- Job: carries a driven wheel on a fixed axle and drives the next shaft. One part serves three places in a gearbox.
- Axle: hardened steel, 3 mm, doesn't turn.
- Carried wheel: 5 mm bore, 3 mm wide, fixed to this part for good.
- Next shaft: 9 mm away at 2 turns to 1 in two places, 12 mm away at 3 to 1 in the third. The wheels there are 3 mm wide and start 0.5 to 0.8 mm beyond the carried wheel.
- Axial room: 6.8 mm between fixed faces, with some play wanted.
- Load: 31 N at the teeth and 0.10 N m from the carried wheel, motor stalled.
- Speed: up to 2,400 rpm, greased once for life.
- 30,000 a year.

Both distances give the same pitch diameter, 6 mm, so one pinion of 12 teeth and module 0.5 serves all places. A shift of 0.3, matched by -0.3 on the wheels it drives so that both distances hold, keeps the hob from undercutting so few teeth and raises the root circle to 5.05 mm.

That leaves 1 mm of steel round the bore. It also lets the hob run out over the spigot. I turn that to 4.8 mm and knurl it up to 5.03 mm only after hobbing, since the hob goes a few hundredths deeper than drawn to thin the teeth. The spigot is 3 mm long and knurled, and the wheel is pressed on against the ends of the teeth.

The teeth are 3.5 mm long, so the part measures 6.5 mm and has 0.3 mm of end play. The bore turns directly on the axle, steel on steel. I therefore turn and hob 16MnCr5, case-harden it and grind the bore to 3.05 mm; the press fit closes it by about 0.01 mm. A separate bush would have to come out of that 1 mm wall.

The model, in FreeCAD:

```python
"""Gear pinion. A gear is pressed on the knurled spigot, and the pair turns on a fixed axle."""

from math import acos, cos, degrees, pi, radians, sin, tan
import FreeCAD as App
import Part
from FreeCAD import Vector

LEAD_IN = 0.3  # chamfer of seats, bores and pins that are pressed or slid together
AXLE_D = 3
GEAR_BORE = AXLE_D + 0.05
PRESS = 0.03
SEAT_D = 5
MODULE, PRESSURE_ANGLE, TOOTH_THINNING = 0.5, 20, 0.04
PINION_TEETH = 12
SHIFT = 0.3
WHEEL_B = 3
PINION_B = 3.5
SPIGOT_CHAMFER = 0.3


def polar(radius, angle, z=0):
    return Vector(radius * cos(radians(angle)), radius * sin(radians(angle)), z)


def half_section(points):
    """A closed (radius, z) outline, to be revolved about Z."""
    corners = [Vector(r, 0, z) for r, z in points]
    return Part.Face(Part.makePolygon(corners + corners[:1]))


def seat(d, depth):
    """A reamed or ground hole with a lead-in, going down from z = 0."""
    profile = half_section([(0, 0), (d / 2 + LEAD_IN, 0), (d / 2, -LEAD_IN), (d / 2, -depth), (0, -depth)])
    return profile.revolve(Vector(0, 0, 0), Vector(0, 0, 1), 360)


def gear_outline(teeth, shift, z=0):
    """Involute spur teeth, one of them on +x."""
    alpha, pitch_r = radians(PRESSURE_ANGLE), MODULE * teeth / 2
    base_r, tip_r, root_r = pitch_r * cos(alpha), pitch_r + MODULE * (1 + shift), pitch_r - MODULE * (1.25 - shift)
    thickness = MODULE * (pi / 2 + 2 * shift * tan(alpha)) - TOOTH_THINNING

    def half_angle(r):
        roll = acos(min(base_r / r, 1))
        return degrees(thickness / (2 * pitch_r) + tan(alpha) - alpha - tan(roll) + roll)

    def arc(*points):
        return Part.Arc(*points).toShape()

    def line(start, end):
        return Part.LineSegment(start, end).toShape()

    start_r = max(base_r, root_r)
    flank = (start_r, (start_r + tip_r) / 2, tip_r)
    edges = []
    for k in range(teeth):
        at, step = 360 * k / teeth, 360 / teeth
        if root_r < base_r:
            edges.append(line(polar(root_r, at - half_angle(base_r), z), polar(base_r, at - half_angle(base_r), z)))
        edges.append(arc(*[polar(r, at - half_angle(r), z) for r in flank]))
        edges.append(arc(*[polar(tip_r, at + side * half_angle(tip_r), z) for side in (-1, 0, 1)]))
        edges.append(arc(*[polar(r, at + half_angle(r), z) for r in reversed(flank)]))
        if root_r < base_r:
            edges.append(line(polar(base_r, at + half_angle(base_r), z), polar(root_r, at + half_angle(base_r), z)))
        edges.append(arc(*[polar(root_r, at + a, z) for a in (half_angle(root_r), step / 2, step - half_angle(root_r))]))
    return Part.Face(Part.Wire(edges))


spigot = (SEAT_D + PRESS) / 2
profile = half_section([(0, 0), (spigot - SPIGOT_CHAMFER, 0), (spigot, SPIGOT_CHAMFER), (spigot, WHEEL_B), (0, WHEEL_B)])
part = profile.revolve(Vector(0, 0, 0), Vector(0, 0, 1), 360)
part = part.fuse(gear_outline(PINION_TEETH, SHIFT, WHEEL_B).extrude(Vector(0, 0, PINION_B))).removeSplitter()
part = part.cut(seat(GEAR_BORE, WHEEL_B + PINION_B).rotated(Vector(0, 0, 0), Vector(1, 0, 0), 180))

result = part
Part.show(result)
```
